The left hand of a child-sized dancing robot is a plain closed fist that holds a stick.

Measured from the middle of the fist, along the forearm:
- Wrist: a round taper, 27 mm in diameter at 48 mm and 25 mm at 31 mm, then rounded off to 17 mm at its end, 20 mm from the middle.
- One side of the wrist is a cover that must still be drawn out for service.
- Stick: painted wood, 16 mm in diameter, 210 mm long, pushed through the middle at right angles to the forearm. It is changed by hand and may not fly out while beating at 600 degrees/s.
- Load: 1 kg held at the fist.
- It hits other sticks, scenery and now and then a person, so it must be soft.
- It should look like a child's fist, between 50 and 65 mm across.
- 500 a year.

Softness, grip on the stick and shock protection for the arm all point to one material: rubber, moulded in one piece.

The fist is a ball of 57 mm. The stick's hole is 15.6 mm, 0.4 mm under the stick, so it holds by squeeze and needs no clamp. A blind hollow, 17 to 20 mm wide, runs on from the wrist past the middle. It saves weight at the arm's end, where weight costs most, and still leaves about 18 mm of rubber round the stick on each side.

A cuff reaches back to 46 mm from the middle and narrows to 31 mm. Its socket follows the wrist's taper, about 0.2 mm smaller in diameter, so it sits tight over the 15 mm next to its mouth. Further in, the wrist's rounded end stands clear of it. It is bonded to the load-carrying side of the wrist only, and the stretchy cuff lets the cover slide out from under it.

The part in build123d (millimetres):

```python
"""Left fist."""

import math
from build123d import *

LEFT, RIGHT = 1, -1
FOREARM = 208
FOREARM_ROWS = [(-28, 28, 41, 6), (14, 27, 41, 6), (38, 24.5, 41, 5.5), (64, 21, 27, 2.7), (90, 18.5, 19, 2.1), (160, 13.5, 13.5, 2), (188, 12, 12, 2)]  # x, half width, half height, fullness
FIST_D, CUFF = 57, (46, 31)  # cuff: length from the middle of the ball, diameter at its end
GRIP_SLANT = {LEFT: 0, RIGHT: -35}
GRIP_D = 15.6


def polar(radius, angle):
    return radius * math.cos(math.radians(angle)), radius * math.sin(math.radians(angle))


def chamfered(corners):
    """(diameter, z) corners; a third number chamfers that corner."""
    points = []
    for before, (d, z, *edge), after in zip((corners[-1], *corners), corners, (*corners[1:], corners[0])):
        here = Vector(d / 2, z)
        points += [here + (Vector(n[0] / 2, n[1]) - here).normalized() * edge[0] for n in (before, after)] if edge else [here]
    return [(2 * p.X, p.Y) for p in points]


def half_section(*corners):
    """The sketch of a turned piece."""
    with BuildSketch(Plane.XZ) as sketch:
        with BuildLine():
            Polyline(*[(d / 2, z) for d, z in chamfered(corners)], close=True)
        make_face()
    return sketch.sketch


def sink(places, *corners):
    """Cuts a round hole of the given half section at each place."""
    tool = revolve(half_section(*corners), Axis.Z, mode=Mode.PRIVATE)
    add([place * tool for place in places], mode=Mode.SUBTRACT)


def drilled(places, d, length):
    sink(places, (0, 0), (d, 0), (d, -length), (0, -length))


def peg(x, y, *corners):
    with BuildPart() as solid:
        revolve(half_section(*corners), Axis.Z)
    return Pos(x, y) * solid.part


def fist_socket():
    """The room for the wrist, on the -x side of the ball's middle, and the hollow that runs on from it to x = 13."""
    (near, wide), (far, narrow) = [(row[0] - FOREARM, 2 * row[1]) for row in FOREARM_ROWS[-2:]]
    return Rot(0, 90, 0) * peg(0, 0, (0, 13), (17, 13, 3), (20, far), (narrow - 0.6, far), (wide - 0.2, near), (wide + 0.8, near - 6), (0, near - 6))


def fist_ball():
    with BuildPart() as ball:
        with BuildSketch(Plane.XZ):
            with BuildLine():
                shoulder = polar(FIST_D / 2, 135)
                ThreePointArc((FIST_D / 2, 0), (0, FIST_D / 2), shoulder)
                Polyline(shoulder, (-CUFF[0], CUFF[1] / 2), (-CUFF[0], 0), (FIST_D / 2, 0))
            make_face()
        revolve(axis=Axis.X)
    return ball.part


side = LEFT

ball, socket = fist_ball(), fist_socket()
with BuildPart() as fist:
    add(ball)
    add(socket, mode=Mode.SUBTRACT)
    drilled([Rot(0, GRIP_SLANT[side], 0) * Pos(0, 0, FIST_D)], GRIP_D, 2 * FIST_D)  # grips the stick

result = fist.part
```
